- Lower half of the gear case for a robot vacuum's left side brush. It also guides the brush's shaft.
- Datum: the shaft's axis and the inside of the chassis floor; x toward the motor, y to its left seen from above, z up.
- Chassis: floor 2.4 mm thick with a 10.6 mm hole on the axis. Screw bosses for 2.9 mm at (-21.2, 0) and (36, -16.3), tops at z 9.
- Shaft: nylon journal, 7 mm. Its gear is 30.5 mm across, from z 2.4. Above the gear, a 3.6 mm pivot turns in the cover.
- Middle gear: at x 17.5, on a 2 mm pin that hangs from the cover to z 0.8. Its small teeth begin at z 2.3, its wheel, 30.5 mm across, at z 6.2.
- Motor pinion: 5.9 mm across, at x 34.75.
- The cover closes the case at z 11.
- The shaft turns at 150 rpm, 0.1 N m at stall. Hair and grit lie below, grease inside. A felt washer round the shaft, 16 mm across, fills the gap between chassis floor and brush.
- One per robot, 50,000 a year.

I choose acetal because the nylon journal can then run in the case itself, with no bush to buy or press. At stall the gear pushes with 0.1 / 0.015 = 6.7 N. The bearing is 7.2 mm across and 4.5 mm long, so the teeth load it with only 0.2 MPa.

That length comes from a spigot, 10.4 mm across, which passes down through the chassis floor. It also centres the drive in its hole.

The outline follows the gears: 17.4 mm radius round the two large ones, 12.8 mm round the pinion. With 1.6 mm walls, about 0.5 mm stays free beside the teeth. Raised rings on the floor carry both gears, so their faces don't rub over their full width. The middle gear's pin ends in a 2.06 mm hole.

Two ears, 2 mm thick, rest on the chassis bosses. A third boss takes a screw that holds case and cover together before they go into the robot.

The part in FreeCAD (millimetres):

```python
"""Left brush case. Its underside is z = 0, which lies 0.4 above the inside of the chassis floor."""

import math
import FreeCAD as App
import Part
from FreeCAD import Vector

THIN = 1.6  # walls and floor
DRAFT = 0.6
BOSS_D = 6.2
CLEAR_D = 3.3
SMALL_BOSS_D = 5
SMALL_PILOT_D = 1.8
PIN_D = 2
LEAD_IN = 0.3  # at the mouths of seats and bores
DISH_Z = 64.8
STUB_D = 7
SIDE_Z = 62
SIDE_H = 10.6
SIDE_STAGES = [(0.5, 9, 60), (0.5, 10, 60)]
SIDE_LEVELS = [(5.8, 8.4), (2, 5.4)]
SIDE_CASE_R, SIDE_MOTOR_R, SIDE_EARS, SIDE_SCREW = 17.4, 12.8, [(-21.2, 0), (36, -16.3)], (12, -19.6)
SIDE_STATIONS = [sum(m * (a + b) / 2 for m, a, b in SIDE_STAGES[k:]) for k in range(3)]  # motor, middle gear, output


def slot(a, b, r, z):
    """A wire at height z with round ends about a and b."""
    a, b = Vector(a[0], a[1], z), Vector(b[0], b[1], z)
    along = (b - a).normalize() * r
    side = Vector(-along.y, along.x, 0)
    return Part.Wire([
        Part.LineSegment(a - side, b - side).toShape(),
        Part.Arc(b - side, b + along, b + side).toShape(),
        Part.LineSegment(b + side, a + side).toShape(),
        Part.Arc(a + side, a - along, a - side).toShape(),
    ])


def drafted_slot(a, b, r, z0, z1):
    """A solid slot of radius r at z0, which narrows by the draft on the way to z1."""
    end_r = r - abs(z1 - z0) * math.tan(math.radians(DRAFT))
    return Part.makeLoft([slot(a, b, r, z0), slot(a, b, end_r, z1)], True, True)


def bore(d, z0, z1, at=(0, 0)):
    return Part.makeCylinder(d / 2, abs(z1 - z0), Vector(at[0], at[1], min(z0, z1)))


def seat(d, mouth, floor, at=(0, 0)):
    """A bore with a lead-in at its mouth, which faces up."""
    lead_in = Part.makeCone(d / 2, d / 2 + LEAD_IN, LEAD_IN, Vector(at[0], at[1], mouth - LEAD_IN))
    return bore(d, mouth, floor, at).fuse(lead_in)


def side_body(z1, less=0.0):
    motor, middle, _ = SIDE_STATIONS
    gears = drafted_slot((0, 0), (middle, 0), SIDE_CASE_R - less, SIDE_H, z1)
    return gears.fuse(drafted_slot((middle, 0), (motor, 0), SIDE_MOTOR_R - less, SIDE_H, z1)).removeSplitter()


def side_ears():
    ears = []
    for at in SIDE_EARS:
        inner = (at[0] * 0.85, 0) if not at[1] else (at[0], at[1] * 0.8)
        ears.append(Part.Face(slot(at, inner, BOSS_D / 2 + 0.3, SIDE_H - 2)).extrude(Vector(0, 0, 2)))
    return ears


def side_screw_ear():
    """For the screw that holds case and cover together."""
    x, y = SIDE_SCREW
    return drafted_slot((x, y), (x, y + 1), SMALL_BOSS_D / 2, SIDE_H, SIDE_H - 6.5)


middle = (SIDE_STATIONS[1], 0)
case = side_body(0).multiFuse([*side_ears(), side_screw_ear(), bore(STUB_D + 3.4, 1, SIDE_Z - DISH_Z + 0.1)]).removeSplitter()
case = case.cut(side_body(THIN, THIN))
case = case.multiFuse([bore(STUB_D + 3, 1, SIDE_LEVELS[1][0] - 0.15), bore(5, 1, SIDE_LEVELS[1][0] - 0.25, middle)]).removeSplitter()

holes = [seat(STUB_D + 0.2, SIDE_LEVELS[1][0] - 0.15, -5), seat(PIN_D + 0.06, SIDE_LEVELS[1][0] - 0.25, -1, middle)]
holes += [bore(CLEAR_D, 0, SIDE_H, at) for at in SIDE_EARS]
pilot_r, pilot_depth = SMALL_PILOT_D / 2, 5.3
holes.append(Part.makeCone(
    pilot_r, pilot_r - pilot_depth * math.tan(math.radians(DRAFT)), pilot_depth,
    Vector(SIDE_SCREW[0], SIDE_SCREW[1], SIDE_H), Vector(0, 0, -1)))
for hole in holes:
    case = case.cut(hole)

result = case.removeSplitter()
Part.show(result)
```
